Where a trunking housing lies in its joint tray, a narrow channel stays open under it and up both sides. Dust and splashed water must not get through: the joint is IP54.

Heights are from the tray's inner floor, widths from its centre line. The tray is 168 mm wide inside, with side walls 14 mm high. The plastic wall that closes the end of the housing is 165 mm wide, and its underside is 2.1 mm above the floor. So the gap is 2.1 mm below and 1.5 mm at each side. This wall is 3.4 mm deep along the run, and the housing's sheet ends directly behind it.

The seal stays on the plastic wall while the length is lowered into the tray. Runs are taken apart and moved every year or two, so it has to close again. Each length needs one at both ends, 20,000 a year.

The gap differs below and at the sides, and it must still close after the run has been moved. Soft foam, squeezed by about a third, follows the sheet without lifting the housing.

I size each stretch for 30% squeeze. The bottom strip is 3 mm high in a 2.1 mm gap, and the side strips are 2.14 mm wide in 1.5 mm. The sides rise to the top of the tray's walls, so the channel is shut over its full height.

It is one U rather than three strips, because butt joints would lie in the lower corners, where water collects. A flat U can be die-cut from 3 mm sheet in one stroke. The sheet's thickness lies along the run and fits within the 3.4 mm depth of the wall that it is glued to.

The model, in build123d:

```python
"""Mouth seal, drawn unsqueezed. x = 0 is the tray's centre line, y points up from the tray's underside, 1 mm below its inner floor, and z lies along the run."""

from build123d import *

TRAY_W = 170
TRAY_H = 15
TRAY_T = 1
MOUTH_X = 82.5
MOUTH_SEAL_T, MOUTH_SEAL_W, MOUTH_SQUEEZE = 3, 3, 0.3  # foam between the mouth and the tray, which squeezes it by 30%
MOUTH_SOLE = TRAY_T + MOUTH_SEAL_W * (1 - MOUTH_SQUEEZE)


def outline(plane, points):
    """A flat outline; a third number rounds that corner."""
    if sum(a[0] * b[1] - b[0] * a[1] for a, b in zip(points, [*points[1:], points[0]])) < 0:
        points = points[::-1]
    with BuildSketch(plane) as blank:
        Polygon(*[p[:2] for p in points], align=None)
        for p in points:
            if len(p) == 3:
                fillet(blank.vertices().sort_by_distance((p[0], p[1], 0))[0], p[2])
    return blank.sketch


def mirrored(half):
    return [(-p[0], *p[1:]) for p in reversed(half)] + list(half)


# It lies against the end of the housing and fills the tray from flange to flange, which shuts the channels between tray and housing.
x, low = MOUTH_X + (TRAY_W / 2 - TRAY_T - MOUTH_X) / (1 - MOUTH_SQUEEZE), MOUTH_SOLE - MOUTH_SEAL_W
with BuildPart() as seal:
    extrude(outline(Plane.XY, mirrored([(x, low, 2), (x, TRAY_H), (MOUTH_X, TRAY_H), (MOUTH_X, MOUTH_SOLE)])), MOUTH_SEAL_T)

result = seal.part
```
